- Closes the electronics space of a floating survey robot and carries its top fittings. Ten a year.
- Datum: hull centre, top face of the lid's flange; X lengthwise.
- Below: a gasketed flange, 262 wide, 342 across its 45 degree edges, corners R70. 32 M4 screws sit 9 inside the edge, each over a hard metal stop, with 1.5 kN preload.
- Inside: an antenna reaching 80 high at (18, 29).
- On top, along the centre line: M12 prism stub at X 0; display needing 9 x 17 at X -75, M2 screws 14 x 23 apart; 12 mm socket at X 71, M2 screws 15 x 15 apart; switch needing 21.5 x 13.4 at X 105, M3 studs 29 apart. All seal on flat faces.
- In one long side: an M12 breather.
- Sun, rain, brief immersion. No hardened moulds.

Ten lids a year can't carry an injection mould, so I vacuum form this one from ASA, which stands sunlight. Forming sets the shape: sides lean 9 degrees and the crown's edge is R12, so that the sheet releases and doesn't thin sharply. The wall is 3 mm nominal.

At 97 high the ceiling lies at 94, 14 above the antenna. The crown is one flat face, since every top fitting seals on it, whatever the local wall. Its openings are routed after forming. The breather's 12.2 hole goes square through the leaning side wall, 50 up.

Plastic would creep under 1.5 kN a screw. The 32 flange holes are therefore 5.9, for pressed-in 6 mm steel sleeves that pass the preload down to the stops. An 8.5 spot face round each brings the flange down to 2.5 mm, so sleeve and plastic end level.

CAD program (CadQuery, mm):

```python
"""Lid."""

import math
import cadquery as cq

ROOT2 = math.sqrt(2)
QUARTERS = [(-1, -1), (-1, 1), (1, -1), (1, 1)]
CLEAR = {2: 2.4, 3: 3.4, 4: 4.5, 5: 5.5, 6: 6.6}  # clearance holes, ISO 273 medium
WALL = 3  # formed ASA
FLANGE = (131, 171, 70)
FOOT = (104, 145, 32)
DRAFT = 9
EDGE_R = 12
FOOT_R = 3
LID_H = 97
SCREW_INSET = 9
SCREWS_A_QUARTER = 8
LIMITER_L = 2.5
LIMITER_HOLE = 5.9
SPOT_FACE_D = 8.5
FIT_D = 12
FIT_PLAY = 0.15
WINDOW_X = -75
WINDOW_OPENING, WINDOW_PITCH, OPENING_R = (9, 17), (14, 23), 1.6
SOCKET_X = 71
SOCKET_PITCH = 15
SOCKET_HOLE = 12.4
SWITCH_X = 105
SWITCH_RELIEF = (21.5, 13.4)
STUD_X = 14.5
VENT_H = 50
VENT_HOLE = 12.2


def hexagon(size, inset=0.0):
    """The hull's six-sided outline, moved in by inset."""
    half, slant, radius = (v - inset for v in size)
    tip = slant * ROOT2
    points = [(-tip, 0), (half - tip, -half), (tip - half, -half), (tip, 0), (tip - half, half), (half - tip, half)]
    return cq.Sketch().polygon(points + points[:1]).vertices().fillet(radius).reset()


def flange_holes():
    """The flange screws, evenly spaced all round, one on each tip."""
    half, slant, radius = (v - SCREW_INSET for v in FLANGE)
    tip = (slant - radius) * ROOT2
    side = tip - (half - radius)
    lean = radius / ROOT2
    quarter = (
        cq.Workplane()
        .moveTo(0, half)
        .lineTo(side, half)
        .tangentArcPoint((side + lean, half - radius + lean), relative=False)
        .lineTo(tip + lean, lean)
        .tangentArcPoint((tip + radius, 0), relative=False)
        .wire()
        .val()
    )
    run = sorted(quarter.positions([k / SCREWS_A_QUARTER for k in range(SCREWS_A_QUARTER + 1)]), key=lambda p: p.x)
    half_turn = [(round(p.x, 2), round(p.y, 2)) for p in run] + [(round(p.x, 2), -round(p.y, 2)) for p in run[-2:0:-1]]
    return half_turn + [(-x, -y) for x, y in half_turn]


def corners(x, y):
    return [(sx * x, sy * y) for sx, sy in QUARTERS]


FLANGE_HOLES = flange_holes()
WINDOW_HOLES = corners(WINDOW_PITCH[0] / 2, WINDOW_PITCH[1] / 2)
SOCKET_HOLES = corners(SOCKET_PITCH / 2, SOCKET_PITCH / 2)
STUD_HOLES = [(-STUD_X, 0), (STUD_X, 0)]
VENT_PLACE = cq.Plane(
    origin=(0, FOOT[0] - VENT_H * math.tan(math.radians(DRAFT)), VENT_H),
    xDir=(1, 0, 0),
    normal=(0, math.cos(math.radians(DRAFT)), math.sin(math.radians(DRAFT))),
)


def tub(height, inset, plate=(520, 380)):
    """A drafted six-sided boss on a plate as large as the forming frame: a shell's outside, or with inset its inside."""
    lean = math.radians(DRAFT)
    base = cq.Workplane(origin=(0, 0, -inset)).rect(*plate).extrude(-EDGE_R)
    foot_edges = cq.selectors.BoxSelector(
        (1 - plate[0] / 2, 1 - plate[1] / 2, -inset - 0.1),
        (plate[0] / 2 - 1, plate[1] / 2 - 1, -inset + 0.1),
    )
    return (
        cq.Workplane(origin=(0, 0, -inset))
        .placeSketch(hexagon(FOOT, inset / math.cos(lean) - inset * math.tan(lean)))
        .extrude(height, taper=DRAFT)
        .faces(">Z")
        .edges()
        .fillet(EDGE_R - inset)
        .union(base)
        .edges(foot_edges)
        .fillet(FOOT_R + inset)
    )


def lid_opening(x, size):
    """A rounded rectangular opening through the top of the lid."""
    return cq.Workplane(origin=(x, 0, LID_H)).box(*size, 4 * WALL).edges("|Z").fillet(OPENING_R)


LID_SMALL_HOLES = [(WINDOW_X + x, y) for x, y in WINDOW_HOLES] + [(SOCKET_X + x, y) for x, y in SOCKET_HOLES]
LID_STUD_HOLES = [(SWITCH_X + x, y) for x, y in STUD_HOLES]

outline = cq.Workplane(origin=(0, 0, -2 * WALL)).placeSketch(hexagon(FLANGE)).extrude(LID_H + 4 * WALL)

lid = (
    tub(LID_H, 0)
    .cut(tub(LID_H, WALL))
    .intersect(outline)
    .copyWorkplane(cq.Workplane("XY"))
    .pushPoints(FLANGE_HOLES)
    .cboreHole(LIMITER_HOLE, SPOT_FACE_D, WALL - LIMITER_L, 2 * WALL)
    .cut(lid_opening(WINDOW_X, WINDOW_OPENING))
    .cut(lid_opening(SWITCH_X, SWITCH_RELIEF))
)

lid = (
    lid.copyWorkplane(cq.Workplane(origin=(0, 0, LID_H)))
    .pushPoints([(0, 0)])
    .hole(FIT_D + 2 * FIT_PLAY, 2 * WALL)
    .pushPoints([(SOCKET_X, 0)])
    .hole(SOCKET_HOLE, 2 * WALL)
    .pushPoints(LID_SMALL_HOLES)
    .hole(CLEAR[2], 2 * WALL)
    .pushPoints(LID_STUD_HOLES)
    .hole(CLEAR[3], 2 * WALL)
)

lid = lid.copyWorkplane(cq.Workplane(VENT_PLACE)).pushPoints([(0, 0)]).hole(VENT_HOLE, 2 * WALL)

result = lid
```
